A round signal lead leaves a motor's plastic encoder cover through a hole. Something has to seal the lead in that hole and keep a tug on it from reaching the connections inside.

- Lead: 7 mm across, rubber jacket.
- Hole: 9.6 mm at the outer face, narrowing to about 9.4 mm inside; the wall is 10.2 mm thick there.
- Beside the hole, inside: the cover's rear wall, 5.6 mm from the hole's axis.
- A cable tie, 2.5 mm wide, is drawn tight on the lead inside the cover and must have something to pull against.
- Fitted by hand from inside the cover.
- Dust and water jets (IP55), a little oil, warm housing.
- 20,000 a year.

Sealing against both a jacket and a moulded hole calls for something soft, and the oil points to nitrile. The shape is a plain round body with a rim, so it is compression moulded.

The body is 10 mm across in a hole of 9.4 to 9.6 mm. The squeeze of 0.4 mm or more closes the 7 mm bore onto the lead, so one part seals both surfaces. It is 10.3 mm long and fills the wall's thickness. The last millimetre tapers to 9.4 mm, so a thumb can start it in the hole.

At the inner end a rim 10.8 mm across and 1.5 mm thick overlaps the hole's edge by about 0.7 mm all round. It can hardly be wider, as it clears the cover's rear wall by only 0.2 mm. When the lead is pulled, the tie lands on this rim and the force goes into the cover, not into the connections.

The model, in FreeCAD:

```python
"""Lead bush."""

import FreeCAD as App
import Part
from FreeCAD import Vector

ENCODER_LEAD = 7
BUSH_D, BUSH_LONG, BUSH_SQUEEZE = 9.6, 10.3, 0.4
BUSH_RIM = (10.8, 1.5)


def profile(points):
    """Half a section, as (radius, z) points, to revolve about z."""
    corners = [Vector(r, 0, z) for r, z in points]
    return Part.Face(Part.makePolygon(corners + corners[:1]))


outer, bore = (BUSH_D + BUSH_SQUEEZE) / 2, ENCODER_LEAD / 2
bush = profile([
    (bore, -BUSH_RIM[1]),
    (BUSH_RIM[0] / 2, -BUSH_RIM[1]),
    (BUSH_RIM[0] / 2, 0),
    (outer, 0),
    (outer, BUSH_LONG - 1),
    (BUSH_D / 2 - 0.1, BUSH_LONG),
    (bore, BUSH_LONG),
]).revolve(Vector(0, 0, 0), Vector(0, 0, 1), 360)

result = bush
Part.show(result)
```
